This lid closes the top bowl of a lunch carrier and takes the whole clamping force of the frame. Heights are from the top of the bowl's rim.

The bowl's mouth is 135.6 mm across; its rim is a rounded bead, 2.2 mm wide, highest at 137.8 mm diameter. Two sprung feet press on the lid, on opposite sides of the centre and 29 to 41.5 mm from it, with about 25 and 50 N. They must land about 14 mm up. Wires of 2.5 mm run on from the feet, 9.2 mm either side of the centre line, to a hinge axis 13 mm up and 75.5 mm out, and must not touch the lid's edge. A small lifting handle is fixed at the centre.

The lid must keep splashes in, come off by hand, hold no food in its edge, and stand hot food and washing at 70 °C. 100,000 are needed a year.

Two feet pressing on thin sheet call for a crown, and wires passing close over the edge call for a low one with a rounded shoulder. The lid is drawn from 0.46 mm 304 stainless. It rises 15 mm, with a dome of 550 mm radius that puts the surface 13.4 to 14.2 mm up under the feet. The 8.5 mm shoulder radius drops the edge away from the wires and eases the draw.

After trimming and polishing, a ledge and a skirt are rolled in. The ledge rests on the top of the bead, so the clamp load goes straight into the bowl's wall. The skirt is 135.1 mm across, 0.5 mm smaller than the mouth, and reaches 4 mm down as a splash guard. Its edge is polished and left plain, because a hem would trap food.

The margin at the 50 N foot is limited: the dome is estimated to yield near 69 N, which a test must confirm.

The model, in OpenSCAD:

```openscad
// Lid.

$fn = 360;

SHEET = 0.46;
RIM_R = 70;
BEAD_R = 1.1;
ENGAGE = 4;
RIM_PLAY = 0.25;
JOG_R = 1;
LID_R = 70.5;
LID_H = 15;
DOME_R = 550;
SHOULDER_R = 8.5;
STEP_R = RIM_R - 2 * BEAD_R - RIM_PLAY;
ARC_STEPS = 24;

// The point on a circle at an angle clockwise from straight up.
function on_arc(centre, radius, angle) =
    centre + radius * [sin(angle), cos(angle)];

// Points along a circle from one angle to another, both ends included.
function arc(centre, radius, start, end) =
    [for (i = [0:ARC_STEPS])
        on_arc(centre, radius, start + (end - start) * i / ARC_STEPS)];

LEDGE_R = JOG_R + SHEET;
DOME_ANGLE = asin((LID_R - SHEET - SHOULDER_R) / (DOME_R - SHOULDER_R));
// the dome's last point before the one it shares with the shoulder
DOME_END = DOME_ANGLE * (1 - 1 / ARC_STEPS);

// centres of the bends
DOME = [0, LID_H - SHEET - DOME_R];
SHOULDER = on_arc(DOME, DOME_R - SHOULDER_R, DOME_ANGLE);
LEDGE = [LID_R - LEDGE_R, LEDGE_R];
STEP = [STEP_R + JOG_R, -JOG_R];

module profile() {
    polygon([
        // outside of the sheet, from the crown down to the edge
        each arc(DOME, DOME_R + SHEET, 0, DOME_END),
        each arc(SHOULDER, SHOULDER_R + SHEET, DOME_ANGLE, 90),
        each arc(LEDGE, LEDGE_R, 90, 180),
        each arc(STEP, JOG_R, 360, 270),
        [STEP_R, -ENGAGE],
        // inside of the sheet, back up to the crown
        [STEP_R - SHEET, -ENGAGE],
        each arc(STEP, LEDGE_R, 270, 360),
        each arc(LEDGE, JOG_R, 180, 90),
        each arc(SHOULDER, SHOULDER_R, 90, DOME_ANGLE),
        each arc(DOME, DOME_R, DOME_END, 0),
    ]);
}

rotate_extrude() profile();
```
